The lower half of an SFP+ plug carries its card, cable end and release. Sizes are in mm: x from the middle, y from the nose, z from the underside. 100,000 a year; the tool opens along one line.
- Cage: section 13.55×8.55, stop at y 47.5.
- Latch: triangular post 2.6×2.6×0.65, shoulder at y 45, 90 N.
- Host connector: opening 11.5×5.5, 10 deep.
- Upper half: joint at z 5.2 from y 10 back, but outside x ±5.95 it climbs from y 51 to z 6.3 at y 52.7 and stays there to the rear; a hook 8.8 wide reaches 0.8 forward under the nose's roof, and skirts outside x ±5.95 hang to z 0.95 at y 29.3 to 41.4; M1.6 screws at x ±3.2, y 38.7.
- Card: underside z 2.25, 11.6 wide, but 9.2 ahead of y 10.4 and 9.8 from y 26.5 to its end at y 35.5, side notches 1.8 long at y 20.
- Rocker: axle 1.4 at y 43.2, z 1.7; toes emerge below at x ±1.6 to ±2.5.
- Slider: lugs at y 44.4 to 46 travel back 2; springs 1.6×6.3 behind them at x ±3.8, z 3.8; arms at x ±5.2 to ±5.7 run back above z 4.8 to a bridge with its underside at z 10.
- Cable, at z 5.2: flange 4.5×1.2 at y 48.8, crimped hexagon 3.45, boot flange 6.4×1.2 at y 53.
- Shield ring: 0.1 strip round both halves from y 41.5; its ends lap underneath in a strap at y 40.6 to 41.9.

Many pockets, one tool direction and 100,000 pieces point to zinc die casting, nickel plated, with 1 degree of draft. The flat faces across the cable seat are up to 3.3 mm deep and would drag in the tool if they stood square, so they have the same 1 degree: both flange grooves open upward, by up to 0.06 mm a side at the joint. Ledges reach up to 0.8 mm under the card's edges, and a rib in each notch fixes it lengthwise.

The latch load sets the rear. Behind the post I raise the floor into a bed 2.45 mm high that runs into the rear block. Between the windows for the toes it is 2.8 mm wide, so 90 N gives 90 / 6.9 = 13 MPa, plus up to 90 × 1.55 / 2.8 = 50 in bending. The same bed seats the screw heads and holds the rocker's axle in a groove.

The inner walls end at y 44.4 as the slider's front stop, and the rear block's inner face at y 48 stops it after 2 mm. The cable seat has a groove for each flange and a hexagon between them, which keeps the crimp from turning. The shield ring sits 0.2 mm deep, so its band stays inside the body's outline.

The part in CadQuery (millimetres):

```python
"""Housing."""

from math import cos, radians, tan
import cadquery as cq

WIDTH, HEIGHT, STOP_Y, EDGE_R = 13.55, 8.55, 47.5, 0.3
MOUTH_L, MOUTH_H, INNER_X = 10.4, 5.6, 5.95
POST_Y, POST_W, POST_H = (42.4, 45), 2.6, 0.65  # triangular latch post, SFP MSA
POST_TIP, POST_FLANK, POST_FLAT = 0.5, 0.5, 0.8
TONGUE_ROOM = 6.3  # between the feet, for the cage's tongue
NOSE_TOP, NOSE_LOW, NOSE_R = (1.9, 1.6), (3.3, 1.4), 0.7  # lead-ins: length, height
BLOCK_W, BLOCK_Z, BLOCK_CHAMFERS, REAR_Y = 13.9, (-1.4, 10.6), (0.9, 0.5), 56.9
RECESS_Y, RECESS_Z = 49.5, (-0.2, 8.4)  # room for the side fingers' tips
LAND_Y = 55.2
BAND_Y, GROOVE = (41.4, 43.7), 0.2  # the collar's band and its seat
SPLIT_Z, SEAM_Y, SKIRT_Y = 5.2, 10, 29.3  # the castings meet on the cable's axis
KEY_Y, KEY_Z = (51, 52.7), 6.3  # step in the seam of the rear block
DRAFT, CAST_R, PLAY = 1, 0.4, 0.1
FLOOR_Z = 0.85
ROOF_Z = 7.7
WALL = 0.9
LEDGE_X = 5
LEDGE = (LEDGE_X, INNER_X + WALL / 3)  # ledges and ribs run into the wall
SCREW_X = 3.2
SCREW_Y = 38.7
SEAT_Z = 1.2
BED_Z = 2.45
SCREW_D = 1.6
HEAD_D = 2.5
CARD_T = 1
CARD_Z = 2.25
TAIL_W = 9.8
TAIL_Y = 26.5
RIB_Y, RIB_L, TRACK_GAP = 20, 1.6, 0.2  # ribs in the board's notches; the castings clear the tracks
BOARD_TOP = CARD_Z + CARD_T
COLLAR_R = 0.4
STRAP_Y = (40.6, 41.9)
STRAP_X = 5.9
SLIDER_T = 0.5
SLIDER_X = 5.7
SLIDER_Z = 10.5
STROKE = 2
SLIDE_PLAY = 0.2
ARM_Y, ARM_Z = 40.3, (4.8, ROOF_Z - SLIDE_PLAY)
LUG_Y = (44.4, 46)
SPRING_D = 1.6
SPRING_L = 6.3
SPRING_X, SPRING_Z = 3.8, 3.8
CRADLE_Y = LUG_Y[1] + STROKE  # the lugs stop here
PIVOT_Y = 43.2
AXLE_D = 1.4
HORN_X = (3.9, LEDGE_X - 1.5 * PLAY)
TOE_X = (1.6, 2.5)
TOE = (2, -1.8)
BED_X = HORN_X[0] - SLIDE_PLAY
ANCHOR_Y, FLANGE_D, FLANGE_L, FIBRE_BORE = 48.8, 4.5, 1.2, 1.2  # only the fibres pass through; they slide in the bore as board and anchor move in their play
BARREL_D = 2.8
SLEEVE_AF = 3.45
YARN_ROOM = 0.1
BOOT_Y = 53
BOOT_D = (5.4, 4.2)
BOOT_FLANGE_D = 6.4
BOOT_FLANGE_L = 1.2
ARM_X, ARM_FLOOR = SLIDER_X - SLIDER_T - SLIDE_PLAY, ARM_Z[0] - SLIDE_PLAY
MOUTH_ROOM = (-INNER_X, INNER_X), (-1, MOUTH_L), (0, MOUTH_H)
NOSE_ROOM = (-LEDGE_X, LEDGE_X), (NOSE_TOP[0] + 0.3, SEAM_Y + 1), (MOUTH_H, ROOF_Z)
SKIRT_ROOM = (INNER_X - PLAY, WIDTH), (SKIRT_Y - PLAY, BAND_Y[0] + 0.8), (SPLIT_Z, FLOOR_Z)  # it runs on under the collar, so that the cover can swing shut
ARM_ROOM = (ARM_X, INNER_X), (CRADLE_Y - 1, REAR_Y + 1), (SPLIT_Z, ARM_FLOOR)
TOE_ROOM = (TOE_X[0] - SLIDE_PLAY, TOE_X[1] + SLIDE_PLAY), (PIVOT_Y - AXLE_D / 2 + PLAY, PIVOT_Y + TOE[0] + 1.1), (BED_Z, 0)
TIP_ROOMS = [((WIDTH / 2 - GROOVE - PLAY / 4, WIDTH), (STOP_Y - 2 * PLAY, RECESS_Y), (SPLIT_Z, z)) for z in RECESS_Z]


def drafted(x, y, z, r=0):
    """A block over the ranges x and y that narrows from z[0] to z[1]; one beside the middle comes with its mirror image."""
    root = cq.Plane((sum(x) / 2, sum(y) / 2, z[0]), (1, 0, 0), (0, 0, z[1] - z[0]))
    block = cq.Workplane(root).rect(x[1] - x[0], y[1] - y[0]).extrude(abs(z[1] - z[0]), taper=DRAFT)
    if r:
        block = block.edges().filter(lambda e: abs(e.Center().z - sum(z) / 2) < PLAY).fillet(r)
    if x[0] > 0:
        block = block.mirror("YZ", union=True)
    return block


def cored(x, y, z):
    """A drafted pocket from its mouth at z[0] to its floor at z[1], rounded in all its corners."""
    return drafted(x, y, z).edges().filter(lambda e: abs(e.Center().z - z[0]) > PLAY).fillet(CAST_R)


def across(outline, x=(-WIDTH, WIDTH)):
    """An outline (y, z), extruded over the range x; one beside the middle comes with its mirror image."""
    prism = cq.Workplane("YZ", origin=(x[0], 0, 0)).polyline(outline).close().extrude(x[1] - x[0])
    if x[0] > 0:
        prism = prism.mirror("YZ", union=True)
    return prism


def turned(outline):
    """An outline (r, z), revolved about z."""
    return cq.Workplane("XZ").polyline(outline).close().revolve(360, (0, 0, 0), (0, 1, 0))


def lean(z):
    """How far a drafted face has fallen back at the height z."""
    return abs(z - SPLIT_Z) * tan(radians(DRAFT))


def shell():
    """The outside that housing and cover share, drafted both ways from their seam."""
    def section(width, low, high):
        right = [(width / 2 - lean(z), z) for z in (low, SPLIT_Z, high)]
        return cq.Sketch().polygon(right + [(-x, z) for x, z in reversed(right)] + right[:1])

    def along(sketch, y):
        return cq.Workplane("XZ", origin=(0, y[0], 0)).placeSketch(sketch).extrude(y[0] - y[1])

    low, high = BLOCK_Z
    end = (
        section(BLOCK_W, low, high)
        .vertices("<Y").chamfer(BLOCK_CHAMFERS[0]).reset()
        .vertices(">Y").chamfer(BLOCK_CHAMFERS[1]).reset()
    )
    block = along(end, (STOP_Y, REAR_Y)).intersect(
        across([(STOP_Y, low), *[(REAR_Y - lean(z), z) for z in (low, SPLIT_Z, high)], (STOP_Y, high)])
    )

    front, collar_seat = [
        along(section(WIDTH - 2 * inset, inset, HEIGHT - inset).vertices("<Y or >Y").fillet(radius).reset(), y)
        for inset, radius, y in ((0, EDGE_R, (0, BAND_Y[0])), (GROOVE, COLLAR_R + PLAY / 2, (BAND_Y[0], STOP_Y)))
    ]
    nose = [(NOSE_LOW[0], 0), *[(lean(z), z) for z in (NOSE_LOW[1], SPLIT_Z, HEIGHT - NOSE_TOP[1])], (NOSE_TOP[0], HEIGHT)]
    lead_in = (
        across([(-1, 0), *nose, (-1, HEIGHT)])
        .edges("|X").filter(lambda e: PLAY / 10 < e.Center().y < PLAY).fillet(NOSE_R)
    )
    body = front.union(collar_seat).cut(lead_in).union(block)
    for room in TIP_ROOMS:
        body = body.cut(drafted(*room))
    return body


def lower_half():
    """All that lies on the housing's side of the seam."""
    end, low = REAR_Y + 1, BLOCK_Z[0] - 1
    side = across([(-1, low), (end, low), (end, SPLIT_Z), (SEAM_Y, SPLIT_Z), (SEAM_Y - lean(HEIGHT + 1), HEIGHT + 1), (-1, HEIGHT + 1)])
    return side.union(across([(KEY_Y[0], SPLIT_Z), (end, SPLIT_Z), (end, KEY_Z), (KEY_Y[1], KEY_Z)], (INNER_X, WIDTH)))


def groove(r, y):
    """A round groove across the cable; its flat sides are drafted, and open upward."""
    low, high = SPLIT_Z - r - PLAY, SPLIT_Z + r + PLAY
    sides = across([(y[0], low), (y[1], low), (y[1] + 2 * lean(low), high), (y[0] - 2 * lean(low), high)])
    return cq.Workplane("XZ", origin=(0, y[0] - 1, SPLIT_Z)).circle(r).extrude(y[0] - y[1] - 2).intersect(sides)


def cable_seat():
    """A way for the fibres, a groove for the anchor's flange and the boot's, and a hexagon that keeps the crimped sleeve from turning"""
    sleeve = (SLEEVE_AF + YARN_ROOM) / 2 + PLAY
    steps = [(FIBRE_BORE / 2 + PLAY * 4, CRADLE_Y - 1), (BARREL_D / 2, ANCHOR_Y + FLANGE_L + PLAY),
             (BOOT_D[0] / 2, BOOT_Y + BOOT_FLANGE_L), (0, REAR_Y + 1)]
    seat = turned([(0, CRADLE_Y - 1), *[p for (r, y), (_, on) in zip(steps, steps[1:]) for p in ((r, y), (r, on))], steps[-1]])
    hexagon = (
        cq.Workplane("XY", origin=(0, 0, ANCHOR_Y))
        .polygon(6, 2 * sleeve / cos(radians(30)))
        .extrude(BOOT_Y - ANCHOR_Y)
    )
    return (
        seat.union(hexagon).rotate((0, 0, 0), (1, 0, 0), -90).translate((0, 0, SPLIT_Z))
        .union(groove(FLANGE_D / 2 + PLAY, (ANCHOR_Y - PLAY, ANCHOR_Y + FLANGE_L + PLAY)))
        .union(groove(BOOT_FLANGE_D / 2 + PLAY, (BOOT_Y, BOOT_Y + BOOT_FLANGE_L)))
    )


inside = (-INNER_X, INNER_X)
housing = shell().intersect(lower_half())

# Mouth for the host's connector
housing = housing.cut(drafted(*MOUTH_ROOM)).cut(cored(*NOSE_ROOM))

# Board room, its front wall under the card, ledges and ribs
housing = (
    housing
    .cut(drafted(inside, (MOUTH_L - 2 * PLAY, CRADLE_Y), (SPLIT_Z, CARD_Z - TRACK_GAP)))
    .cut(cored(inside, (MOUTH_L + WALL, CRADLE_Y), (SPLIT_Z, FLOOR_Z)))
    .union(drafted(LEDGE, (MOUTH_L + 0.2, SCREW_Y), (FLOOR_Z, CARD_Z)))
    .union(drafted((TAIL_W / 2 - 0.5, INNER_X), (TAIL_Y, SCREW_Y), (FLOOR_Z, CARD_Z)))
    .union(drafted(LEDGE, (RIB_Y - RIB_L / 2, RIB_Y + RIB_L / 2), (FLOOR_Z, BOARD_TOP - PLAY), CAST_R))
)

# Inner walls carry on behind the cover's skirts; their ends are the slider's front stop
housing = (
    housing
    .union(drafted(LEDGE, (TAIL_Y + 0.6, ARM_Y - SLIDE_PLAY), (FLOOR_Z, SPLIT_Z)))
    .union(drafted(LEDGE, (SCREW_Y, LUG_Y[0]), (FLOOR_Z, ARM_FLOOR)))
    .cut(drafted(*SKIRT_ROOM))
)

# The bed seats the screws, bears the rocker's axle, and ties the post to the rear block
seat = HEAD_D / 2 + WALL
housing = (
    housing
    .union(drafted((-LEDGE_X - WALL / 2, LEDGE_X + WALL / 2), (SCREW_Y - seat, SCREW_Y + seat), (FLOOR_Z, BED_Z)))
    .union(drafted((-BED_X, BED_X), (SCREW_Y, CRADLE_Y + 1), (FLOOR_Z, BED_Z)))
    .cut(drafted((-HORN_X[0], HORN_X[0]), (PIVOT_Y - AXLE_D / 2 - PLAY, PIVOT_Y + AXLE_D / 2 + PLAY), (BED_Z, FLOOR_Z)))
)
screw = turned([(0, 0), (HEAD_D / 2 + 0.2, 0), (HEAD_D / 2 + 0.1, SEAT_Z), (SCREW_D / 2 + 0.15, SEAT_Z), (SCREW_D / 2 + 0.1, BED_Z), (0, BED_Z)])
for x in (-SCREW_X, SCREW_X):
    housing = housing.cut(screw.translate((x, SCREW_Y, 0)))

# A groove for the collar's strap, and behind it a land for the cage's tongue, which runs on between the feet
tongue = (-TONGUE_ROOM / 2, TONGUE_ROOM / 2)
housing = (
    housing
    .cut(drafted((-STRAP_X - PLAY, STRAP_X + PLAY), (STRAP_Y[0] - PLAY, STRAP_Y[1]), (0, GROOVE)))
    .union(drafted(tongue, (STRAP_Y[1] + PLAY, STOP_Y + 1), (GROOVE, 0)))
    .cut(drafted(tongue, (STOP_Y - 1, REAR_Y + 1), (BLOCK_Z[0], 0)))
)

# Latch post: a ramp toward the nose and a square shoulder, between the windows for the rocker's toes
front, shoulder = POST_Y
post = (
    cq.Workplane("XY", origin=(0, 0, -POST_H))
    .polyline([(0, front), (POST_TIP / 2, front), (POST_W / 2, shoulder - POST_FLANK), (POST_W / 2, shoulder), (0, shoulder)])
    .mirrorY()
    .extrude(POST_H)
    .cut(across([(front, 0), (front, -POST_H), (shoulder - POST_FLAT, -POST_H)]))
)
housing = housing.union(post).cut(drafted(*TOE_ROOM))

# Rear: posts under the bridge, channels for the arms, spring pockets, cable seat
pocket, pocket_y = SPRING_D / 2 + PLAY / 2, (CRADLE_Y - 1, LUG_Y[1] + SPRING_L + 0.03)
housing = (
    housing
    .union(drafted((BOOT_D[0] / 2 + PLAY, ARM_X - PLAY), (LAND_Y + 0.2, REAR_Y - PLAY), (SPLIT_Z, SLIDER_Z - SLIDER_T - SLIDE_PLAY), 0.3))
    .cut(drafted(*ARM_ROOM))
    .cut(drafted((SPRING_X - pocket - 0.03, SPRING_X + pocket + 0.03), pocket_y, (SPLIT_Z, SPRING_Z - pocket)))
    .cut(drafted((SPRING_X, SLIDER_X), pocket_y, (SPLIT_Z, ARM_FLOOR)))
    .cut(cable_seat())
)

result = housing
```
